- Holds the free end of a truck winch's drum shaft, and shelters its clutch and shifter. 1,000 a year; road spray.
- Origin on the shaft's axis in the face toward the drum; z away from the drum, y up. The drum's Ø184 flange turns at z=−2.
- Shaft Ø40 to z=80.5, in a bushing Ø48×21, flange underside z=59.5; up to 27 kN across.
- Clutch Ø88, reaching z=55.5 when out. Its yoke, R58 with a lug up to y=74, moves between z=13 and 35.
- Shifter rod Ø13.9 at y=60 slides 14.5 mm and turns; its handle starts at z=88. Its spring, Ø19, seats at z=50.
- An M6×16 screw from above guides the rod at z=57.
- Frame faces x=±94.5: M10 at y=−20, z=15 and 65.
- Rod and bushing need grease from an M10 nipple; the clutch must be visible through a Ø16 plug.
- Upright holes pass the grease on: Ø4 through the rod, at z=72 only with the clutch in, and Ø2.5 in the bushing, at z=74.

The housing is a deep cup, open to the drum, so clutch and yoke go in from that side. It is sand cast in A356 aluminium round a core, aged to T6, then milled and bored.

The room inside has a radius of 81 mm, but its sides are flat, 138 mm apart. A full circle would break into the 22 mm deep frame holes.

The bushing's seat is blind and leaves 4.5 mm of wall, so the shaft's end is closed without a seal. The rod runs in 36 mm of metal, from the spring's seat to the outer face, which guides it well for its 14 mm bore.

One 9 mm drilling from the nipple at z=74 crosses the rod's bore and ends at the bushing, so a single nipple greases both, but only with the clutch in: with it out, the rod's hole has left the drilling and the rod shuts off the bushing. A rib inside covers the drilling where it would otherwise cross the open room. The guide screw goes down a hole that a rubber plug closes.

CAD program (CadQuery, mm):

```python
"""Clutch housing."""

from math import cos, radians, sin, tan
import cadquery as cq

DRAFT, CAST_R = 1.2, 3
PAD_Y = 94.5  # the faces that the frame bolts to
HOUSING_R = 92.5
DRUM_GAP = 2
DRUM_W = 258
FLANGE_T = 10
DRUM_END = DRUM_W / 2 + FLANGE_T
BUSH_D = 48
BUSH_L = 24
BUSH_FLANGE_T = 3
SEAT_L = BUSH_L - BUSH_FLANGE_T + 1
BOSS_D = 64
RIB_T = 8
CASE_HALF = 40
WORM_X = DRUM_END + DRUM_GAP + CASE_HALF
PAD_DROP = 42
SHELL_X, SHELL_L = -DRUM_END - DRUM_GAP, 86
SHELL_PAD_TOP, STEP_TOP, STEP_L, BLOCK_W, BLOCK_TOP, BLOCK_L = 39, 60, 28, 140, 84, 60
ROOM_R, ROOM_W, ROOM_L, SHELL_BOSS, ROD_BOSS, ROD_BOSS_W = 81, 138, 77, 59.5, 50, 28
ROD_D = 14
ROD_RISE = 60
GUIDE_AT, NIPPLE_AT, TOP_SEAT, TOP_SPOT_D = 57, 74, 89, 15
GREASE_RIB_T = 18
RUBBER_PLUG_D, RUBBER_PLUG_L = 8, 7
SIGHT_D, SIGHT_L, SIGHT_RISE, SIGHT_AT = 16, 34, 40, 14
BOLT_DROP, BOLT_PITCH = 20, 50
BOLT_X = (WORM_X - BOLT_PITCH / 2, WORM_X + BOLT_PITCH / 2)
M10_HOLE = (10, 19.5, 8.5, 22)
NIPPLE_HOLE = (10, 8, 9, TOP_SEAT - BUSH_D / 2 + 1)


def turned(points):
    """Revolves (radius, z) points about Z."""
    return cq.Workplane("XZ").polyline(points).close().revolve(360, (0, 0, 0), (0, 1, 0))


def drilled(d, depth, flat=False):
    """The room that a drill leaves below z = 0."""
    return turned([(0, 0), (d / 2, 0), (d / 2, -depth), (0, -depth - (0 if flat else 0.3 * d))])


def stepped(d, depth, core, core_depth):
    """A tapped or reamed blind hole, with what is left of the drilled one under it."""
    return turned([
        (0, 0), (d / 2, 0), (d / 2, -depth),
        (core / 2, -depth), (core / 2, -core_depth), (0, -core_depth - 0.3 * core),
    ])


def facing(tool, origin, normal):
    """Puts a tool on a face, z pointing out of it."""
    plane = cq.Plane(origin=origin, normal=normal)
    return cq.Workplane(obj=tool.val().moved(plane.location))


def flared(width, height, start=0):
    """Half the section of a cast boss or rib: drafted, with a fillet at its root, z = 0."""
    draft = radians(2)
    top, root = width / 2, width / 2 + height * tan(draft)
    t = CAST_R / tan(radians(46))  # from the root's corner to the ends of its fillet
    return (
        cq.Workplane("XZ", origin=(0, start, 0))
        .moveTo(0, -1)
        .lineTo(root + 4, -1)
        .lineTo(root + 4, 0)
        .lineTo(root + t, 0)
        .tangentArcPoint((root - t * sin(draft), t * cos(draft)), relative=False)
        .lineTo(top, height)
        .lineTo(0, height)
        .close()
    )


def cast_boss(d, height):
    return flared(d, height).revolve(360, (0, 0, 0), (0, 1, 0))


def cast_rib(width, height, start, end):
    """A rib along Y."""
    return flared(width, height, start).extrude(start - end).mirror("YZ", union=True)


def clutch_shell():
    pad_w = 2 * (PAD_Y + 2)
    shell = (
        cq.Workplane("XY")
        .circle(HOUSING_R)
        .extrude(SHELL_L, taper=DRAFT)
        .faces(">Z").edges().fillet(CAST_R)
    )
    for width, top, length in ((pad_w, SHELL_PAD_TOP, SHELL_L), (pad_w, STEP_TOP, STEP_L), (BLOCK_W, BLOCK_TOP, BLOCK_L)):
        block = (
            cq.Workplane("XY")
            .center(0, (top - PAD_DROP) / 2)
            .rect(width, top + PAD_DROP)
            .extrude(length, taper=DRAFT)
        )
        if length < SHELL_L:
            block = block.faces(">Z").edges(">Y").fillet(7)
        shell = shell.union(block)
    return shell


def room_outline():
    return (
        cq.Sketch()
        .circle(ROOM_R)
        .rect(ROOM_W, 2 * HOUSING_R, mode="i")
        .vertices()
        .fillet(20)
        .reset()
    )


def clutch_room():
    """The inside of the clutch housing, as the core leaves it."""
    room = (
        cq.Workplane("XY")
        .placeSketch(room_outline())
        .extrude(ROOM_L, taper=2)
        .faces(">Z").edges().fillet(5)
    )
    rib = cast_rib(RIB_T, 12, BOSS_D / 2 - 4, HOUSING_R)
    castings = [
        cast_boss(BOSS_D, ROOM_L - SHELL_BOSS),
        cast_rib(ROD_BOSS_W, ROOM_L - ROD_BOSS, ROD_RISE - ROD_BOSS_W / 2, HOUSING_R),
        cast_rib(GREASE_RIB_T, 13, BOSS_D / 2 - 6, ROD_RISE),
    ] + [rib.rotate((0, 0, 0), (0, 0, 1), angle) for angle in (0, 90, 180, 270)]
    for casting in castings:
        room = room.cut(casting.rotate((0, 0, 0), (0, 1, 0), 180).translate((0, 0, ROOM_L)))
    return room


housing = (
    clutch_shell()
    .cut(clutch_room())
    .intersect(cq.Workplane("XY").box(2 * PAD_Y, 400, 200))
    .cut(cq.Workplane("XY", origin=(0, 0, SHELL_BOSS)).circle(BUSH_D / 2).extrude(SEAT_L))
    .cut(cq.Workplane("XY", origin=(0, ROD_RISE, 0)).circle(ROD_D / 2).extrude(SHELL_L))
)

for x in BOLT_X:
    for side in (-1, 1):
        housing = housing.cut(facing(stepped(*M10_HOLE), (side * PAD_Y, -BOLT_DROP, x + SHELL_X), (side, 0, 0)))

top_spot = cq.Workplane("XY").circle(TOP_SPOT_D / 2).extrude(5)
for tool, at in (
    (top_spot, GUIDE_AT),
    (drilled(RUBBER_PLUG_D, RUBBER_PLUG_L, flat=True), GUIDE_AT),
    (drilled(6, TOP_SEAT - ROD_RISE, flat=True), GUIDE_AT),
    (top_spot, NIPPLE_AT),
    (stepped(*NIPPLE_HOLE), NIPPLE_AT),
):
    housing = housing.cut(facing(tool, (0, TOP_SEAT, at), (0, 1, 0)))

housing = housing.cut(facing(drilled(SIGHT_D, SIGHT_L), (-PAD_Y, SIGHT_RISE, SIGHT_AT), (-1, 0, 0)))

result = housing
```
